This piece ties an ankle cuff to the ring on its tether, and lets the cuff spin so that the tether cannot wind up.

Measure from the cuff's top edge, with the axis of pull pointing out of it. The case is 10 mm thick: two 2 mm plates, 6 mm apart. A pocket 8.5 mm wide runs through the full thickness, from 2.6 to 5.4 mm below the edge. Above it, the way out is 5.9 mm wide and 6 mm deep, between the plates. The case is closed round your part at assembly. Nothing may stand out of the plates' faces.

The ring is 3.5 mm wire, 15.5 mm inside. It is closed through your part and must slide and tilt freely, its wire no more than 12 mm from the edge.

The pull is 2,220 N along the axis, with turning under light load. Sweat and rain get in. Quantity: 40,000 a year.

A round part can spin in the pocket, so everything but the eye is round about one axis. That also suits cold heading at 40,000 a year. The steel is 23MnB4, hardened and nickel plated; the neck is turned and the eye drilled.

The foot is 8 mm across and 2.5 mm thick. It is wider than the gap between the plates, so it reaches 1 mm into each of them and they share the pull, yet it stays 1 mm below their faces. The neck is 5.6 mm, to run in the 5.9 mm opening, and sees 2,220 / 24.6 = 90 MPa. It is 3 mm long, so the collar above clears the edge.

The eye is 4.5 mm, which leaves the 3.5 mm wire loose enough to slide and tilt. Flats bring it to 3.5 mm thick. Its walls are round outside, 2.5 mm at mid-thickness and 2.2 mm at the flats. Together they have 16.7 mm² and see 2,220 / 16.7 = 133 MPa. The top is rounded.

CAD program (CadQuery, mm):

```python
"""Swivel. The origin is on the axis at the foot's inner face, 5.25 mm below the cuff's top edge; +Z is the way of the pull.
SWIVEL_Y (middle of the pocket) and EYE_Y are measured from the cuff's pivot, 107.5 mm below that edge."""

import math

import cadquery as cq

SWIVEL_Y = 103.5
FOOT_D, FOOT_H, COLLAR_D, COLLAR_H, EYE_T, EYE_Y = 8, 2.5, 9.5, 4, 3.5, 116
NECK_D, NECK_H, EYE_D = 5.6, 3, 4.5
FOOT_Y = SWIVEL_Y - FOOT_H / 2

collar, eye = FOOT_H + NECK_H, EYE_Y - FOOT_Y
arc_mid = COLLAR_D / 2 * math.sqrt(0.5)

swivel = (
    cq.Workplane("XZ")
    .polyline([(0, 0), (FOOT_D / 2, 0), (FOOT_D / 2, FOOT_H), (NECK_D / 2, FOOT_H),
               (NECK_D / 2, collar), (COLLAR_D / 2, collar), (COLLAR_D / 2, eye)])
    .threePointArc((arc_mid, eye + arc_mid), (0, eye + COLLAR_D / 2))
    .close()
    .revolve(360, (0, 0, 0), (0, 1, 0))
)

sides = (
    cq.Workplane("XY", origin=(0, 0, collar + COLLAR_H))
    .pushPoints([(side * (EYE_T + COLLAR_D) / 2, 0) for side in (-1, 1)])
    .box(COLLAR_D, 2 * COLLAR_D, eye, centered=(True, True, False))
)
eye_hole = (
    cq.Workplane("YZ", origin=(0, 0, eye))
    .circle(EYE_D / 2)
    .extrude(COLLAR_D, both=True)
)

result = swivel.cut(sides).cut(eye_hole)
```
